An intermediate gear in a robot's wrist drive needs an axle. Heights count from the face of an aluminium plate, which has a reamed hole of 15 mm, 19 deep. On the face lies a thrust washer, 17.1 x 30 x 1. The gear runs from 1 to 16, on a drawn needle bush for a 17 mm shaft, 12 long, that lies from 2.5 to 14.5. The needles run straight on your part.

From 20 up another wheel sweeps over the spot, so nothing may reach that far, and the gear must not climb into it. Each of its two meshes pushes with 1,130 N at peak along the pitch circle. It turns at up to 4,320 rpm in oil, and the plate gets as warm as 80 °C. We make 1,000 robots a year, with one of these in each.

Needles running on the part itself need a hard, ground track, so this is 16MnCr5, turned, case-hardened and ground to 17 mm.

Room above the gear is the tight point: only 4 mm. A nut or circlip with its groove would crowd it, so the stud has a head in one piece with it, 28 across and 2.8 thick. It ends at 19 and leaves the gear 0.2 of end play. The gear therefore goes on first, and the stud is fitted with it.

The shank is 15.05 in a 15 hole, 18 deep, and the plate is warmed to take it. At 60 K above room temperature aluminium outgrows steel by about 0.01 on this diameter, so some 0.04 of grip remains. The step from 15 to 17 stops the stud at the plate's face.

Even if both tooth forces pulled the same way, 2.4 kN at 8.5 mm would bend the shank at about 61 MPa.

The model, in FreeCAD:

```python
"""Idler stud. z runs along its axis toward the head; the plate's face, the brief's zero, lies at z = 838."""

import FreeCAD as App
import Part
from FreeCAD import Vector

WRIST_PLATE_END = 838
IDLER_SEAT, IDLER_GRIP = 15, 0.05  # the aluminium plate is warmed to take the stud, and stays tight on it to 80 C
IDLER_STUD = [(IDLER_SEAT + IDLER_GRIP, WRIST_PLATE_END), (17, 854.2), (28, 857)]  # steps (diameter, z at which the step ends)
start = WRIST_PLATE_END - 18
edge = 0.4


def contour(steps, start, edge):
    """The (diameter, z) points along stepped diameters, every proud corner chamfered."""
    points = []
    for k, (d, end) in enumerate(steps):
        begin = steps[k - 1][1] if k else start
        before, after = (min(edge, max((d - steps[j][0]) / 4, 0)) if 0 <= j < len(steps) else edge for j in (k - 1, k + 1))
        points += [(d - 2 * before, begin), (d, begin + before)] if before else [(d, begin)]
        points += [(d, end - after), (d - 2 * after, end)] if after else [(d, end)]
    return points


def lathe(steps, start, edge):
    """Revolves a turned piece."""
    profile = [(0, start)] + contour(steps, start, edge) + [(0, steps[-1][1])]
    points = []
    for d, z in profile:
        point = Vector(d / 2, 0, z)
        if not points or point.distanceToPoint(points[-1]) > 1e-6:
            points.append(point)
    half = Part.Face(Part.makePolygon(points + [points[0]]))
    return half.revolve(Vector(0, 0, 0), Vector(0, 0, 1), 360)


stud = lathe(IDLER_STUD, start, edge)

result = stud
Part.show(result)
```
